A plasma etcher's process frame stands behind a separate loading stand. Between them is an open slot on each side, through which a hand could reach an air-driven lift that pulls with 2.7 kN. This part closes the slot.

- Datum: the front face of a frame post, a 40 mm square steel tube with a 3 mm wall. The post runs from 110 to 798 mm above the floor.
- The loading stand's flat back lies 82 mm in front of that face.
- The stand is pushed into place from the front and levelled, so at least 5 mm must stay free; no opening may exceed 8 mm.
- Someone may lean on the free edge with 100 N.
- The frame is welded and painted; the room is clean and dry.
- 80 a year, one for each side of 40 machines.

The slot is 82 mm deep and needs 5 to 8 mm of play, so a guard 75 mm wide leaves 7 mm. Its upright has the post's length, 688 mm.

An upright alone is not enough to keep hands out. Above the post the slot stays open, 82 mm wide, up to the loading stand's top at 943 mm, and an arm can go in over the upright and down to the lift, some 200 mm away. So each guard also closes its half of the top: a 75 x 3 mm bar, 256 mm long, lies flat across the upright's top end and runs to the middle of the frame. The uprights stand 510 mm apart, middle to middle, so 1 mm stays free between the two halves. The valve between the stands has an air cylinder of 133 x 46 mm that hangs down there, so the two halves form a notch 145 mm long and 50 mm deep in the middle of the free edge, which leaves 6 to 7 mm round the cylinder. The valve's switch cable, 4 mm thick, leaves the cylinder level with the bar, on the right as seen from the front, and runs down into the frame. For it the notch's right-hand end has a slot 6 mm wide and 25 mm long, centred 20 mm behind the free edge. The left half has the same slot, so the left guard is the right one's mirror image.

The slot is open below the uprights as well, 82 mm wide and 110 mm high down to the floor. From there the lift is some 600 mm away, and ISO 13857 asks for 850 mm behind such an opening. So each guard has a second 75 x 3 mm bar, 256 mm long and without a notch, across its upright's lower end, with 37 x 3 mm cut from the rear corner to clear the end cap of the base rail. An electrical box stands on the frame level with this bar's top, so the bar's weld to the frame lies underneath.

The frame's own underside, 70 mm above the floor, is open too and needs a guard of its own. I have asked the frame's designer for it: two sheets between the base rails, 440 x 188 mm and 440 x 572 mm, with no opening over 8 mm. Until they are in, the lift can still be reached from below.

A folded sheet would be stiffer, but nothing here calls for it. I take 75 x 3 mm flat bar in S235 for all three pieces, sawn to length; only the two short ones need cuts. The upright stands on edge against the post's front face, and the short bars lie flat against the frame's cross tubes. All are welded there and to each other, so no one can leave the guard off after service. It is painted together with the frame.

Bending is checked at the weld. If 100 N on the free edge spreads over 150 mm of length, the moment is 7500 N mm on a section modulus of 150 x 3²/6 = 225 mm³. That gives 33 MPa, far below the steel's 235 MPa. At the short bars' inner ends the load can spread only one way, which doubles it to 67 MPa. The weakest spot is the tongue, 17 mm wide and 25 mm long, between the cable slot and the free edge: 100 N on its tip makes 2500 N mm on 17 x 3²/6 = 25.5 mm³, or 98 MPa, which the steel also bears.

The model, in FreeCAD, is the right-hand guard as seen from the front:

```python
"""Gap guard, right-hand; the left one is its mirror image."""

import FreeCAD as App
import Part
from FreeCAD import Vector

FRAME_TUBE = 40
BASE_RAIL_Z = (70, 110)
FRAME_TOP = 838
POST_H = FRAME_TOP - FRAME_TUBE - BASE_RAIL_Z[1]
POST_X = 255  # from the frame's middle to the post's
GAP_GUARD_W, GAP_GUARD_T = 75, 3  # between the stands, to keep hands from the platen's lift
BAR_L = 256  # the flat bars end 0.5 short of the frame's middle
VALVE_NOTCH_L, VALVE_NOTCH_W = 145, 50  # round the valve's air cylinder; half of it is in each guard
CABLE_SLOT_L, CABLE_SLOT_W, CABLE_SLOT_IN = 25, 6, 20  # for the valve's switch cable
CAP_CUT_L, CAP_CUT_W = 37, 3  # clears the base rail's end cap

guard = Part.makeBox(
    GAP_GUARD_T,
    GAP_GUARD_W,
    POST_H,
    Vector(-GAP_GUARD_T / 2, -GAP_GUARD_W, 0),
)

# Flat bars close this guard's half of the slot's top and bottom
bar_start = GAP_GUARD_T / 2 - BAR_L
notch_end = VALVE_NOTCH_L / 2 - POST_X

top_bar = Part.makeBox(BAR_L, GAP_GUARD_W, GAP_GUARD_T, Vector(bar_start, -GAP_GUARD_W, POST_H))
valve_notch = Part.makeBox(VALVE_NOTCH_L / 2, VALVE_NOTCH_W, GAP_GUARD_T, Vector(-POST_X, -GAP_GUARD_W, POST_H))
cable_slot = Part.makeBox(
    CABLE_SLOT_L,
    CABLE_SLOT_W,
    GAP_GUARD_T,
    Vector(notch_end, CABLE_SLOT_IN - CABLE_SLOT_W / 2 - GAP_GUARD_W, POST_H),
)
top_bar = top_bar.cut(valve_notch).cut(cable_slot)

bottom_bar = Part.makeBox(BAR_L, GAP_GUARD_W, GAP_GUARD_T, Vector(bar_start, -GAP_GUARD_W, -GAP_GUARD_T))
cap_cut = Part.makeBox(CAP_CUT_L, CAP_CUT_W, GAP_GUARD_T, Vector(GAP_GUARD_T / 2 - CAP_CUT_L, -CAP_CUT_W, -GAP_GUARD_T))
bottom_bar = bottom_bar.cut(cap_cut)

guard = guard.fuse(top_bar).fuse(bottom_bar).removeSplitter()

result = guard
Part.show(result)
```
